Design the earth connection of an open transformer: a blade that stands on the flat top of its steel core and takes a standard 6.3 x 0.8 mm push-on receptacle from above. The core's top is 60 mm deep and the blade stands 1.5 mm in from one long edge, with free steel behind it. The receptacle needs 8 mm of blade with the standard's 1.65 mm detent hole, and may be pulled straight up with 80 N; the place is dry and the yearly number is 30,000.

The receptacle fixes the blade: 6.3 mm wide, 0.8 mm thick, 8 mm long, with the hole 4.4 mm from the tip. The tip has 1 mm corners and coined bevels to lead the receptacle on.

The rest follows from the 80 N pull. A 9 mm sole, bent off at a right angle, gives a flat to weld. The weld must sit right behind the bend. If it starts 3 mm from the heel, the lever to the blade's middle is 2.6 mm, and the 8 mm wide sole sees 80 x 2.6 / (8 x 0.8² / 6) = 244 MPa. S355 carries that. A weld starting at mid-sole would give 384 MPa and let the sole peel up.

A progressive die makes it from 0.8 mm strip with a 1.2 mm inside radius. It is brass plated afterwards.

CAD program (CadQuery, mm):

```python
"""Earth tab."""

import cadquery as cq

BLADE_W, BLADE_T, BLADE_L, BLADE_LEAD, BLADE_HOLE, BLADE_HOLE_AT = 6.3, 0.8, 8, 1, 1.65, 4.4
BLADE_BEVEL = 0.15  # coined on both faces of the tip
TAB_W = 8
TAB_H = 11.7
TAB_R = 1.2
TAB_SOLE = 9

side = (
    cq.Workplane("YZ")
    .workplane(offset=-TAB_W / 2)
    .polyline([(0, 0), (TAB_SOLE, 0), (TAB_SOLE, BLADE_T), (BLADE_T, BLADE_T), (BLADE_T, TAB_H - BLADE_LEAD),
               (BLADE_T - BLADE_BEVEL, TAB_H), (BLADE_BEVEL, TAB_H), (0, TAB_H - BLADE_LEAD)])
    .close()
    .extrude(TAB_W)
    .edges(cq.selectors.NearestToPointSelector((0, BLADE_T, BLADE_T)))
    .fillet(TAB_R)
    .edges(cq.selectors.NearestToPointSelector((0, 0, 0)))
    .fillet(TAB_R + BLADE_T)
)

blade = (
    cq.Workplane("XZ")
    .polyline([(-TAB_W / 2, 0), (TAB_W / 2, 0), (TAB_W / 2, TAB_H - BLADE_L),
               (BLADE_W / 2, TAB_H - BLADE_L), (BLADE_W / 2, TAB_H - BLADE_LEAD),
               (BLADE_W / 2 - BLADE_LEAD, TAB_H), (-BLADE_W / 2 + BLADE_LEAD, TAB_H),
               (-BLADE_W / 2, TAB_H - BLADE_LEAD), (-BLADE_W / 2, TAB_H - BLADE_L),
               (-TAB_W / 2, TAB_H - BLADE_L)])
    .close()
    .moveTo(0, TAB_H - BLADE_HOLE_AT)
    .circle(BLADE_HOLE / 2)
    .extrude(-TAB_SOLE)
)

result = side.intersect(blade)
```
